Ballast for an underwater glider: we want the coarse weight that a technician adds or removes at the test tank. Each piece should weigh about 80 g in sea water; 12 g pieces for fine trim exist.

It goes on an M5 stud under a lock nut. Take the stud's axis as datum. On the tail studs a flat wall runs alongside, 8.24 mm from the axis, from 19 below it to 19 above, and 73 mm long. The piece must not turn against it. Up to three of them, 9 mm of fine pieces and a 6.2 mm nut share 84 mm of free stud. The round shell outside has an inner radius of 82 mm at the far end of the stack; the stud lies 69.5 to the side of that shell's centre and 6 above it.

It stays in sea water for months. A glider carries five, so make 150 a year.

The weight in water sets the volume. In 316 stainless, which stands the sea without a coating, 80 g needs 80 / (8.0 − 1.025) = 11.5 cm³. I use flat bar of 15.875 by 38.1 mm, so the only work is a saw cut, one hole, tumbling and passivating.

Less its 5.5 mm hole, the section is 581 mm². A length of 20 mm gives 11.6 cm³, or 81 g in water. Three bars with the fine pieces and the nut take 60 + 9 + 6 = 75 mm of the 84 mm stud.

Half the bar's width is 7.94 mm, so it stands 0.3 mm off the flat wall and can't turn. Its outer corner lies 77.4 mm to the side and 25 mm up, 81.4 mm from the shell's centre, and just clears the 82 mm shell. A wider stock bar would touch there.

The model, in CadQuery:

```python
"""Trim bar."""

import cadquery as cq

CLEAR = {2: 2.2, 3: 3.4, 4: 4.5, 5: 5.5, 6: 6.6, 8: 9}
TRIM_SECTION = (15.875, 38.1)
TRIM_BAR = 20

thick = TRIM_BAR

weight = (
    cq.Workplane("XY")
    .rect(*TRIM_SECTION)
    .circle(CLEAR[5] / 2)
    .extrude(thick)
)

result = weight
```
